Outermost on each side of a layered toy dinosaur head sits a piece that gives the face its brow and cheek and frames the eye. Take the front of the chest wall, on the body's axis, as datum. Two keys, 4 x 2.5 mm, stand 2.5 mm out of the jaw layer beneath: one 61 mm forward and 7.5 mm up, the other 38.3 mm forward and 24 mm up, both rising 32 degrees toward the tail. The eye is a dome 4.3 mm across and 1.9 mm high on the jaw layer, at 45.7 mm forward and 18.4 mm up. It should be visible but protected when the head hits a table. A child presses the piece on by hand; 40,000 are needed a year.

The eye should sit inside the face, not on it. Plywood of 2.5 mm is 0.6 mm thicker than the dome is high, so in a fall on a flat table the wood lands first. The same thickness ends flush with the keys.

The eye opening is a slanted almond, larger than the dome all round, and so leaves some of the jaw layer in view beside the eye.

Two slots, 2.4 mm wide and with rounded ends because they show, hold the plate by friction. They are about 28 mm apart, which keeps it from turning.

The outline runs from the snout over the brow and back under the cheek. Such a free curve costs nothing extra on a laser. The plate is flat and the same from both faces, so turned over it fits the other cheek.

The part in OpenSCAD (millimetres):

```openscad
// Face plate.

$fn = 96;

T = 2.5;
GRIP = 0.1;  // a slot is this much smaller than its tab
PEG = 4;  // width of the keys
SLOT_BULGE = 0.45;  // slots that show have round ends
LONG_KEYS = [[-61, 7.5, 32], [-38.3, 24, 32]];  // x, y, angle
BROW = [[-53.8, 23.2], [-51.6, 26.4], [-49.2, 28.3], [-46.3, 29.1], [-41.1, 29], [-35.7, 28.6], [-33, 27.2], [-31.2, 24.1], [-30.2, 21.4]];
FACE_PLATE = [
    [[-67.5, 5.9], [-67.1, 7.2], [-65.7, 8.6], [-61.3, 11.7]],
    [[-56.3, 15], [-55.3, 19.1], each BROW],
    [[-29.8, 19.3], [-32.3, 17], [-34.7, 14.1], [-36.3, 10.4], [-37.3, 8.2], [-38.8, 6.8], [-41, 6.5], [-45.7, 7.1], [-48.5, 7.2], [-50.3, 6.4],
     [-52.4, 3.9], [-55.9, 0.2], [-59.7, -2.9], [-62.7, -4.4], [-64.9, -4.3], [-66.7, -2.5]],
    [[-67.4, -0.5], [-66.3, 1.1], [-66.2, 3]]
];
EYE_OPENING = [
    [[-51.8, 16.8], [-48, 19.8], [-44.5, 22.4], [-42.5, 22.8], [-41, 21.5], [-40.6, 19.4], [-41.4, 17.7]],
    [[-45.4, 15.1], [-48.6, 15], [-51, 15.5]]
];
STEPS = 24;  // segments between two points of a curve

// Tangent at p0 of the cubic through four points, spaced by chord length.
function end_tangent(p0, p1, p2, p3) =
    let (a = norm(p1 - p0), b = norm(p2 - p1), c = norm(p3 - p2),
         d0 = (p1 - p0) / a, d1 = (p2 - p1) / b, d2 = (p3 - p2) / c,
         s0 = (d1 - d0) / (a + b), s1 = (d2 - d1) / (b + c))
    d0 - a * s0 + a * (a + b) * (s1 - s0) / (a + b + c);

// Tangents from point i on that keep the curvature continuous;
// the tangent before them is g - c * (tangent i).
function inner_tangents(p, last, g, c = 0, i = 1) =
    i == len(p) - 1 ? [last] :
    let (a = norm(p[i] - p[i - 1]), b = norm(p[i + 1] - p[i]),
         r = 3 * (b * (p[i] - p[i - 1]) / a + a * (p[i + 1] - p[i]) / b),
         den = 2 * (a + b) - b * c,
         gi = (r - b * g) / den,
         ci = a / den,
         rest = inner_tangents(p, last, gi, ci, i + 1))
    [gi - ci * rest[0], each rest];

function bezier(a, b, c, d, t) =
    pow(1 - t, 3) * a + 3 * t * pow(1 - t, 2) * b + 3 * t * t * (1 - t) * c + pow(t, 3) * d;

// A smooth curve through four or more points, without its last point.
function spline(p) =
    let (n = len(p) - 1,
         first = end_tangent(p[0], p[1], p[2], p[3]),
         last = -end_tangent(p[n], p[n - 1], p[n - 2], p[n - 3]),
         m = [first, each inner_tangents(p, last, first)])
    [for (i = [0 : n - 1])
        let (h = norm(p[i + 1] - p[i]) / 3)
        for (k = [0 : STEPS - 1])
            bezier(p[i], p[i] + h * m[i], p[i + 1] - h * m[i + 1], p[i + 1], k / STEPS)];

// A face inside curved runs.
module outline(runs) {
    polygon([for (i = [0 : len(runs) - 1])
        each spline([each runs[i], runs[(i + 1) % len(runs)][0]])]);
}

module spot(x, y, angle = 0) {
    translate([x, y]) rotate(angle) children();
}

// The slot for a tab, along x, with round ends.
module round_mortise(length) {
    x = (length - GRIP) / 2;
    y = (T - GRIP) / 2;
    r = (y * y + SLOT_BULGE * SLOT_BULGE) / (2 * SLOT_BULGE);
    intersection() {
        square([2 * (x + SLOT_BULGE + 1), 2 * y], center = true);
        hull()
            for (side = [-1, 1])
                translate([side * (x + SLOT_BULGE - r), 0]) circle(r);
    }
}

module head_layer(runs, keys) {
    difference() {
        outline(runs);
        for (key = keys)
            spot(key[0], key[1], key[2]) round_mortise(PEG);
    }
}

linear_extrude(T, center = true)
    difference() {
        head_layer(FACE_PLATE, LONG_KEYS);
        outline(EYE_OPENING);
    }
```
